A welding robot's forearm carries the wrist and its two motors. From its root face's centre, in mm forward, up and right: the roll drive there has a 60 spigot, six M6 on a 78 circle from due left, and a 6 pin 30° above left. The wrist drive's axis crosses at (427, 0), with its face 68 right: a 64 spigot, eight M3 on a 72 circle from 22.5°, a 3 pin 36 forward. Motors 40 square and 102 long lie crosswise at (99, 72) and (47, 72); their plates rest 76 and 84 right on M4 at ±14, 35 lower. Their leads rise from the roll drive's spigot through a window on its top, 26 wide, from 0.5 to 25 forward. A hose guide takes two M5 78 apart, leaning 8° forward, about (308, 20, 36). M4 at (49, 14), (49, −10) and (83, −24), 62 right, hold plugs and an earth lug. A 42 spring of hoses fills the axis; the wrist swings out to 59 right, or 88 beyond 61 from its axis. The root sees 350 N m. Build 150 yearly.

The hoses own the axis, so the structure goes beside them: a beam from 37 to 97 mm right, which steps out to 62 at the nose to let the wrist swing past.

It is sand cast in A356, with a 9 mm web on the inner side and 5 mm walls round it. From the root to 209 mm forward, a trough for the hoses thins the web to 5 mm. The right side is left open. The core comes out there, the belts go in there, and a cover on seven M3 screws then closes the section. A box over the root, reaching 50 mm to the left, houses the motors.

The root is 39 mm thick. Its front face, where the M6 heads bear, can't be reached from outside, so a disc cutter faces it through the 60 mm bore. The nose wall is 6 mm, two diameters of thread for the M3 screws. Bosses inside the beam carry the motor plates, the plugs and the guide. All machined faces can then be reached from three sides.

The model, in build123d:

```python
"""Forearm. The origin lies on the roll axis, 213 behind the root face; x points forward, y left and z up."""

import functools
import math
from dataclasses import dataclass
from build123d import *

@dataclass
class Drilled:
    """Plain holes; seat is a counterbore (diameter, height over the face) that leaves the face for a screw's head, sink a countersink's diameter."""
    side: str
    level: float
    points: list
    d: float
    depth: float
    seat: tuple = None
    through: bool = True
    sink: float = 0


@dataclass
class Reamed:
    """H7 holes for dowels, with a lead-in."""
    side: str
    level: float
    points: list
    d: float
    depth: float
    through: bool = False


@dataclass
class Tapped:
    """Threads, drawn at the major diameter; a blind one is drilled three pitches deeper."""
    side: str
    level: float
    points: list
    m: float
    depth: float
    through: bool = False
    fine: float = None


@dataclass
class Bored:
    """A round seat with a lead-in; cored is the hole that is there before. Without a depth it is the lead-in alone."""
    side: str
    level: float
    at: tuple
    d: float
    depth: float
    cored: float = 0
    fit: bool = True
    lead: float = 0.5
    through: bool = False


@dataclass
class Grooved:
    """A ring groove in a face, between two diameters."""
    side: str
    level: float
    at: tuple
    inner: float
    outer: float
    depth: float


@dataclass
class BackFaced:
    """The face at the far end of a bore, cut to the diameter d by a disc cutter of that width, which comes through the bore."""
    side: str
    level: float
    at: tuple
    d: float
    width: float
    bore: float


@dataclass
class Milled:
    """A floor at level, cleared inside the outline up to height, round an island if there is one."""
    side: str
    level: float
    outline: list
    height: float
    island: list = None


@dataclass
class Faced:
    """An outermost face, with the rectangle (u0, v0, u1, v1) that it lies in."""
    side: str
    level: float
    area: tuple
    height: float = 3


def polar(r, angle, centre=(0, 0)):
    return centre[0] + r * math.cos(math.radians(angle)), centre[1] + r * math.sin(math.radians(angle))


def ring(circle, count, start=0, centre=(0, 0)):
    return [polar(circle / 2, start + 360 * k / count, centre) for k in range(count)]


def oblong(u0, v0, u1, v1, r=0):
    return [(u0, v0, r), (u1, v0, r), (u1, v1, r), (u0, v1, r)]


def square(side, r=0, centre=(0, 0)):
    return oblong(centre[0] - side / 2, centre[1] - side / 2, centre[0] + side / 2, centre[1] + side / 2, r)


def circle(d, centre=(0, 0)):
    return square(d, d / 2, centre)


def spoke(inner, outer, width, angle, centre=(0, 0), r=0):
    """An oblong that lies along a radius."""
    return [(*polar(s * width / 2, angle + 90, polar(along, angle, centre)), r) for along, s in ((inner, -1), (outer, -1), (outer, 1), (inner, 1))]


def notch(side, floor, height, r, angle, centre=(0, 0)):
    """A notch 6 wide and 2 deep in a rim of radius r. Two across a joint are its zero mark: a flat gauge drops into both."""
    return Milled(side, floor, spoke(r - 2, r + 10, 6, angle, centre, 2.9), height)


def dowel(side, level, points, d, through=False):
    """The holes that dowels and diamond pins are set into, for half their length."""
    return Reamed(side, level, points, d, DOWEL_LENGTH[d] / 2 + through, through)


FOREARM = 640
AXIS = (0, 0)
STOCK = 3  # on the machined faces of castings
DOWEL_LENGTH, DOWEL_LEAD, REAM_STOCK, REAM_ROOM = {3: 10, 4: 10, 5: 10, 6: 16, 10: 20}, 0.3, 0.2, 0.6  # round dowels are ISO 2338 m6
PITCH = {2.5: 0.45, 3: 0.5, 4: 0.7, 5: 0.8, 6: 1, 8: 1.25, 10: 1.5, 12: 1.75}
CLEAR = {3: 3.4, 4: 4.5, 5: 5.5, 6: 6.6, 8: 9, 10: 11}
BARREL_D = 164
ROOT_BOLTS = ring(78, 6)
PLATE_SLOTS = [(-14, -35), (14, -35)]
SHAFT_D = 60
ROOT_X = 213
ROOT_FACE = 252
ROOT_DOWEL = dowel("-X", ROOT_X, [polar(39, 30)], 6)
BEAM_IN = -36
BEAM_OUT = -97
NOSE_IN = -62
NOSE_SEAT = -68
NOSE_R = 48
FORE_WALL = 5
ROOF_X, ROOF_Y, ROOF_UNDER, ROOF_Z, TROUGH_D, BEAM_BLEND, ROOF_BLEND = 345, 50, 45, 100, 92, 10, 7
BEND = (FOREARM, 0)
BEAM = [(ROOT_X + 1, -51, 18), (308, -51, 14), (316, 2, 18), (680, -55, NOSE_R - 1), (697, 40, NOSE_R - 1), (358, ROOF_Z, 80), (ROOT_X + 1, ROOF_Z, 20)]
BEAM_ROOM = [(ROOT_X + 6, -46, 13), (303.7, -46, 9), (311.8, 7.7, 23), (675.9, -49.3, NOSE_R - 6), (691.2, 35.9, NOSE_R - 6), (357.6, ROOF_Z - 5, 75), (ROOT_X + 6, ROOF_Z - 5, 15)]
COVER_SCREWS = [(225, 89), (355, 93), (527, 63), (640 + 43, -12), (513, -22), (335, 6), (224, -41)]
WRIST_MOTORS = {"bend": (312, 72), "twist": (260, 72)}
WRIST_MOTOR_Y = {"bend": -76, "twist": -84}
WRIST_PLATE_SCREWS = {axis: [(x + u, z + v) for u, v in PLATE_SLOTS] for axis, (x, z) in WRIST_MOTORS.items()}
NOSE_BOLTS, NOSE_BORE = ring(72, 8, 22.5), 64
GUIDE_AT = (521, 20)
GUIDE_TILT = 8
GUIDE_SPAN = 78
GUIDE_SCREWS = [polar(side * GUIDE_SPAN / 2, 90 - GUIDE_TILT, GUIDE_AT) for side in (-1, 1)]
COUPLERS, BOND_AT, COUPLER_Y = [(262, 14), (262, -10)], (296, -24), -62  # the wrist motors' plugs and the earth lug lie right under the cover
NOSE_DOWEL = dowel("-Y", NOSE_SEAT, [polar(36, 0, BEND)], 3, True)
FOREARM_CUTS = [
    Faced("-Y", BEAM_OUT, (ROOT_X, -55, FOREARM + NOSE_R, ROOF_Z)),
    Tapped("-Y", BEAM_OUT, COVER_SCREWS, 3, 8),
    *[Milled("-Y", WRIST_MOTOR_Y[axis], oblong(x - 24, 25, x + 24, 50, 6), STOCK) for axis, (x, _) in WRIST_MOTORS.items()],
    *[Tapped("-Y", WRIST_MOTOR_Y[axis], WRIST_PLATE_SCREWS[axis], 4, 10) for axis in WRIST_MOTORS],
    Milled("-Y", NOSE_SEAT, circle(81, BEND), NOSE_SEAT - BEAM_OUT),
    Bored("-Y", NOSE_SEAT, BEND, NOSE_BORE, NOSE_IN - NOSE_SEAT, NOSE_BORE - 6, through=True),
    Tapped("-Y", NOSE_SEAT, [(FOREARM + u, v) for u, v in NOSE_BOLTS], 3, NOSE_IN - NOSE_SEAT, True),
    NOSE_DOWEL,
    *[Milled("-Y", COUPLER_Y, circle(20, p), STOCK) for p in (*COUPLERS, BOND_AT)],
    Tapped("-Y", COUPLER_Y, [*COUPLERS, BOND_AT], 4, 9),
    notch("+Y", NOSE_IN - 4, 4, 48.5, -90, BEND),
    Milled("+Y", BEAM_IN, oblong(496, -40, 548, 80, 10), STOCK),
    Tapped("+Y", BEAM_IN, GUIDE_SCREWS, 5, 11.5),
    Faced("-X", ROOT_X, (-84, -84, 84, 84)),
    Bored("-X", ROOT_X, AXIS, SHAFT_D, ROOT_FACE - ROOT_X, SHAFT_D - 6, through=True),
    Drilled("-X", ROOT_X, ROOT_BOLTS, CLEAR[6], ROOT_FACE - ROOT_X),
    BackFaced("-X", ROOT_FACE, AXIS, TROUGH_D + 1, 4, SHAFT_D),  # the seat of the root screws' washers, and of a plastic bush that leads the hose spring through the bore
    ROOT_DOWEL,
    notch("-X", ROOT_X + 6, 6 + STOCK, BARREL_D / 2, -45),
]
WAYS = {"+X": (1, 0, 0), "-X": (-1, 0, 0), "+Y": (0, 1, 0), "-Y": (0, -1, 0), "+Z": (0, 0, 1), "-Z": (0, 0, -1)}
CUT, COMMON = Mode.SUBTRACT, Mode.INTERSECT
UP = (Align.CENTER, Align.CENTER, Align.MIN)


def way(side):
    return side.z_dir if isinstance(side, Plane) else Vector(WAYS[side])


def sheet(side, level):
    """The plane that a side's points are drawn on."""
    if isinstance(side, Plane):
        return side.offset(level)
    return {"X": Plane.YZ.offset(level), "Y": Plane.XZ.offset(-level), "Z": Plane.XY.offset(level)}[side[-1]]


def at(side, level, point=AXIS, turn=0):
    """The place on a face, with z pointing out of it."""
    plane = sheet(side, level)
    return Plane(plane.from_local_coords((*point[:2], 0)), plane.x_dir, way(side)).location * Rot(0, 0, turn)


def sketch(points):
    """An outline with rounded corners."""
    corners = []
    for k, p in enumerate(points):
        here, r = Vector(p[:2]), p[2] if len(p) > 2 else 0
        back, on = ((Vector(q[:2]) - here).normalized() for q in (points[k - 1], points[(k + 1) % len(points)]))
        half = math.radians(back.get_angle(on)) / 2
        corners.append((here + back * (r / math.tan(half)), here + (back + on).normalized() * (r / math.sin(half) - r), here + on * (r / math.tan(half))) if r else (here, None, here))
    edges = []
    for (a, middle, b), (following, _, _) in zip(corners, corners[1:] + corners[:1]):
        if middle is not None:
            edges.append(Edge.make_three_point_arc(a, middle, b))
        if (following - b).length > 1e-6:
            edges.append(Edge.make_line(b, following))
    face = Face(Wire(edges))
    return face if face.normal_at().Z > 0 else -face


def prism(outline, axis, start, end, mode=Mode.ADD, taper=0, edge=0):
    """An extrusion from start to end; edge rounds its far rim."""
    plane = sheet(axis, start)
    along = way(axis if isinstance(axis, Plane) else "+" + axis) * math.copysign(1, end - start)
    face = plane * sketch(outline)
    with BuildPart() as solid:
        extrude(face if face.normal_at().dot(along) > 0 else -face, abs(end - start), taper=taper)
        if edge:
            fillet(solid.faces().sort_by(Axis((0, 0, 0), along))[-1].edges(), edge)
    add(solid.part, mode=mode)


def rounds(axis, points, d, start, end, mode=Mode.ADD, far=None):
    """Cylinders at points, or cones that end with the diameter far."""
    side = axis if isinstance(axis, Plane) else "-+"[end > start] + axis
    with Locations(*[at(side, start, p) for p in points]):
        if far is None:
            Cylinder(d / 2, abs(end - start), align=UP, mode=mode)
        else:
            Cone(d / 2, far / 2, abs(end - start), align=UP, mode=mode)


def chamfered(profile):
    """A turned profile as (radius, place), with its chamfers."""
    points = []
    for k, p in enumerate(profile):
        here = Vector(p[0] / 2, p[1])
        near = [Vector(q[0] / 2, q[1]) for q in (profile[k - 1], profile[(k + 1) % len(profile)])]
        points += [here + (q - here).normalized() * p[2] for q in near] if len(p) > 2 else [here]
    return [(p.X, p.Y) for p in points]


def turned(profile, axis, point=AXIS, mode=Mode.ADD):
    place = at("+" + axis, 0, point)
    revolve(place * (Plane.XZ * sketch(chamfered(profile))), Axis(place.position, way("+" + axis)), mode=mode)


def pitch(tapped):
    return tapped.fine or PITCH[tapped.m]


def tip(d):
    """The height of a 140 degree drill point."""
    return d / 2 * math.tan(math.radians(20))


def machine(cuts):
    """Takes the machined features off the part."""
    tools = []
    for cut in cuts:
        if isinstance(cut, (Faced, Milled)):
            face = sketch(cut.outline if isinstance(cut, Milled) else oblong(cut.area[0] - 4, cut.area[1] - 4, cut.area[2] + 4, cut.area[3] + 4))
            if isinstance(cut, Milled) and cut.island:
                face = face - sketch(cut.island)
            tools.append(Solid.extrude(sheet(cut.side, cut.level) * face.face(), way(cut.side) * (cut.height + 0.5)))
            continue
        if isinstance(cut, (Grooved, BackFaced)):
            inner, outer, depth = (cut.inner, cut.outer, cut.depth) if isinstance(cut, Grooved) else (0, cut.d, cut.width)
            tools.append(Solid.revolve(Plane.XZ * sketch(oblong(inner / 2, -depth, outer / 2, 0)), 360, Axis.Z).moved(at(cut.side, cut.level, cut.at)))
            continue
        end = -cut.depth - 0.5 * cut.through
        if isinstance(cut, Bored):
            end = end or -1
            profile = [(0, end), (cut.d, end), *([(cut.d, -cut.lead), (cut.d + 2 * cut.lead + 0.4, 0.2)] if cut.lead else [(cut.d, 0.5)]), (0, 0.2 if cut.lead else 0.5)]
        elif isinstance(cut, Tapped):
            core, end, floor = cut.m - pitch(cut), -cut.depth - 2 * cut.through * pitch(cut), -cut.depth - (3 + cut.through) * pitch(cut)
            profile = [(0, floor - tip(core)), (core, floor), (core, end), (cut.m, end), (cut.m, 0.2), (0, 0.2)]
        elif isinstance(cut, Reamed):
            core, floor = cut.d - REAM_STOCK, end - REAM_ROOM
            profile = [(0, floor - tip(core)), (core, floor), (core, end), (cut.d, end), (cut.d, -DOWEL_LEAD), (cut.d + 2 * DOWEL_LEAD + 0.4, 0.2), (0, 0.2)]
        elif cut.sink:
            profile = [(0, end), (cut.d, end), (cut.d, (cut.d - cut.sink) / 2), (cut.sink + 0.4, 0.2), (0, 0.2)]
        else:
            profile = [(0, end - tip(cut.d) * (not cut.through)), (cut.d, end), *([(cut.d, 0), (cut.seat[0], 0), (cut.seat[0], cut.seat[1] + 0.5), (0, cut.seat[1] + 0.5)] if cut.seat else [(cut.d, 0.2), (0, 0.2)])]
        tool = Solid.revolve(Plane.XZ * sketch(chamfered(profile)), 360, Axis.Z)
        tools += [tool.moved(at(cut.side, cut.level, p)) for p in ([cut.at] if isinstance(cut, Bored) else cut.points)]
    if tools:
        add(tools, mode=CUT)


@functools.cache
def forearm_casting():
    w = FORE_WALL
    flank = lambda d: [(200, -110), (720, -110), (720, NOSE_IN - d), (556 - d / 2, NOSE_IN - d, 14), (536 - d / 2, BEAM_IN - 1 - d, 14), (200, BEAM_IN - 1 - d)]
    trough = lambda d: [(0, ROOT_FACE - d), (TROUGH_D + 2 * d, ROOT_FACE - d), (TROUGH_D + 2 * d, 380), (66 + 2 * d, 490), (0, 490)]
    with BuildPart() as room:
        prism(BEAM_ROOM, "Y", BEAM_OUT - 10, 0)
        prism(flank(w + 4), "Z", -80, 120, COMMON)
        turned(trough(w), "X", mode=CUT)
        rounds("X", [AXIS], 104, 200, ROOT_FACE, CUT)
        prism([*oblong(ROOT_X + 6.5, ROOF_UNDER + w + 0.5, ROOF_X - w, ROOF_Z - w - 0.3, 4)[:3], (ROOT_X + 6.5, ROOF_Z - w - 0.3, 15)], "Y", -70, ROOF_Y - w, edge=2)
        prism(oblong(ROOT_X + 5, -12, 237, 12, 4), "Z", 20, 60)
        rounds("Y", COVER_SCREWS, 10, BEAM_OUT - 20, BEAM_OUT + 16, CUT)
        for axis, points in WRIST_PLATE_SCREWS.items():
            rounds("Y", points, 13, WRIST_MOTOR_Y[axis] - STOCK, -30, CUT)
        rounds("Y", GUIDE_SCREWS, 14, BEAM_IN - 17, -30, CUT)
        rounds("Y", [*COUPLERS, BOND_AT], 14, COUPLER_Y - STOCK, -30, CUT)
    with BuildPart() as p:
        prism(BEAM, "Y", BEAM_OUT - STOCK, 0)
        prism(flank(0), "Z", -80, 120, COMMON)
        fillet(p.edges().filter_by_position(Axis.Y, NOSE_IN - 1, 0).filter_by(Axis.Z, reverse=True), BEAM_BLEND)
        rounds("Y", [BEND], 2 * NOSE_R + 1, NOSE_IN - BEAM_BLEND - 2, NOSE_IN)
        prism([(ROOT_X + 1, ROOF_UNDER), (ROOF_X, ROOF_UNDER, ROOF_BLEND + 1), (ROOF_X, ROOF_Z, ROOF_BLEND + 1), (ROOT_X + 1, ROOF_Z, 20)], "Y", BEAM_IN - BEAM_BLEND - 3, ROOF_Y, edge=ROOF_BLEND)
        prism([(240, -52), (322, -52, 40), (512, -26), (500, -16), (312, 10), (240, 10)], "Y", BEAM_IN - 14, BEAM_IN - 0.5)
        prism([(240, -52), (322, -52, 40), (404, -40), (404, -35), (322, -44, 40), (240, -44)], "Y", BEAM_IN - 2, -22)
        prism([(ROOF_X - 4, BEAM_IN - 4), (ROOF_X + 13, BEAM_IN - 4), (ROOF_X + 13, BEAM_IN - 1.3), (ROOF_X - 0.3, BEAM_IN - 1.3, 12), (ROOF_X - 0.3, BEAM_IN + 12), (ROOF_X - 4, BEAM_IN + 12)], "Z", ROOF_UNDER + ROOF_BLEND + 2, ROOF_Z - BEAM_BLEND - 1)
        rounds("Y", GUIDE_SCREWS, 20, BEAM_IN - BEAM_BLEND - 3, BEAM_IN + STOCK)
        prism(circle(13, (FOREARM - 4, -NOSE_R - 2)), "Y", -84, -68, edge=2)
        revolve(Plane.XY * sketch([(ROOT_X - STOCK, 0), (ROOT_X - STOCK, 82), (221, 82, 2), (222, 75, 2), (246, 74, 12), (ROOT_FACE, 52, 10), (ROOT_FACE, 0)]), Axis.X)
        turned(trough(0), "X", mode=CUT)
        rounds("X", [AXIS], TROUGH_D + 0.5, ROOT_FACE - 1, ROOT_FACE + 2)
        add(room.part, mode=CUT)
        rounds("X", [AXIS], SHAFT_D - 6, 200, ROOT_FACE + 3, CUT)
        rounds("Y", [BEND], NOSE_BORE - 6, -80, -50, CUT)
    return p.part


with BuildPart() as p:
    add(forearm_casting())
    machine(FOREARM_CUTS)

result = p.part
```
